Under the upper arm of a wire EDM a slide runs on two rails. Each side of the arm needs a cover that keeps splashed water-based fluid off them. Lengths count from the arm's front end, heights from its lower edge, in millimetres.

- The arm's side is open up to a height of 25, and set back 7 up to 32. Above this lies a flat seat up to 66, set 1.9 behind the arm's side face. Opening and seat are 657 long.
- The slide passes 3 below the arm's lower edge.
- The cover on the operator's side carries a scale 1.2 thick. Its M3 screws are at 147, 337 and 527, at a height of 27.
- The slide's pointer passes 2 outside the arm's side face.
- The cover bears no load but its own weight and the scale.
- Two go on each machine, so 100 a year.

A flat strip is enough, because the cover only closes a gap and carries a light scale. It is laser cut from 1.9 mm DC01 and painted against the fluid.

At that thickness it lies flush with the arm's side. The scale then stands 1.2 mm proud and leaves 0.8 mm to the pointer. The strip is 656 x 65 mm, 1 mm less than its seat in both directions, and ends level with the arm's lower edge, so the slide keeps its 3 mm.

Three M4 screws hold it at a height of 59 mm, where there is wall behind them. They sit at the middle and 290 mm to each side, so one part fits both sides of the arm. The scale's three M3 threads are cut straight into the sheet: a pitch of 0.5 mm gives nearly four turns. On the far side they stay empty.

CAD program (CadQuery, mm):

```python
"""Arm skirt, as it lies on the operator's side.

The origin is in the middle of its lower edge, on the face toward the arm.
x runs toward the arm's front end, y up and z outward.
"""

import cadquery as cq

PANEL = 1.9
ARM_X = 339
ARM_STEP = (-657, 57)
ARM_SKIRT_H = 65
UV_X = -4
SCALE_H = 19
UV_SCALE_L = 390
CLEARANCE = {3: 3.4, 4: 4.5, 5: 5.5, 6: 6.6, 8: 9, 10: 11, 12: 13.5, 16: 17.5}

# Middle of the taper scale's lower edge, on the skirt
scale_x = UV_X + 6 - (ARM_X + ARM_STEP[0] / 2)
scale_y = 13

result = (
    cq.Workplane("XY")
    .box(-ARM_STEP[0] - 1, ARM_SKIRT_H, PANEL, centered=(True, False, False))
    .edges("|Z")
    .fillet(1)
)

# Clearance holes for the arm skirt screws
result = (
    result.copyWorkplane(cq.Workplane("XY", origin=(0, ARM_SKIRT_H - 6, PANEL)))
    .pushPoints([(-290, 0), (0, 0), (290, 0)])
    .hole(CLEARANCE[4])
)

# Threads for the taper scale screws
result = (
    result.copyWorkplane(cq.Workplane("XY", origin=(scale_x, scale_y + SCALE_H - 5, PANEL)))
    .rarray((UV_SCALE_L - 10) / 2, 1, 3, 1)
    .hole(3)
)
```
